We need a cushion between a patient's shoe and the flat metal foot plate of a gait trainer. It also spreads the load over a thin force sensor.

- Datum: the ankle's place on the plate's centre line. The plate ends 145 mm in front of it.
- Strap ends lie on the plate from 37 mm either side of the centre line outward, under clamp strips whose tops are 6 mm above the plate.
- A heel cup behind leaves an opening 80 mm wide, which ends 85 mm behind the datum with corners of 30 mm.
- Two sensor cells, 40 mm across, lie on the centre line, 105 mm in front and 50 mm behind.
- Load: 1,000 N at each step.
- It should fit either foot. 300 a year.

A flat piece of foam, die cut from sheet and glued down, is enough: at 1,000 N over 72 x 220 mm the mean pressure is only 0.06 MPa, and about 0.2 MPa when the heel or the ball takes it all on a third of that area.

The straps set the width. At 36 mm each side it stops 1 mm short of them, so it lies flat on the plate. The thickness of 8 mm puts its top 2 mm above the clamp strips. At 6 mm it would be level with them, but only unloaded: the foam gives under each step, and a shoe wider than 74 mm there would come to stand on their edges. The foam is therefore a firm closed-cell EVA that gives less than 2 mm, a quarter of its thickness, at 0.2 MPa, so its top stays above the strips under load too.

It runs from 137 mm in front, 8 mm short of the plate's edge, to 83 mm behind, 2 mm short of the heel cup. Both sensor cells are covered with room to spare. The 30 mm corners follow the heel cup's opening, and with the same corners at the toe the outline is symmetric, so left and right share one cutting die.

CAD program (CadQuery, mm):

```python
"""Insole."""

import cadquery as cq

FOOT_W = 110
TOE = 145
HEEL = 100
INSOLE_T = 8  # firm closed-cell EVA: pressed by a step, it still stands above the clamp strips, 6 high

INSTEP_T, INSTEP_FOOT = 3, 12
INSTEP_START = FOOT_W / 2 - 2 * INSTEP_T - INSTEP_FOOT


def rectangle(x, y, radius):
    """A rectangle with rounded corners, between two x and two y."""
    return (
        cq.Sketch()
        .push([((x[0] + x[1]) / 2, (y[0] + y[1]) / 2)])
        .rect(x[1] - x[0], y[1] - y[0])
        .reset()
        .vertices()
        .fillet(radius)
        .reset()
    )


insole = (
    cq.Workplane("XY")
    .placeSketch(rectangle((1 - INSTEP_START, INSTEP_START - 1), (8 - TOE, HEEL - 17), 30))
    .extrude(INSOLE_T)
)

result = insole
```
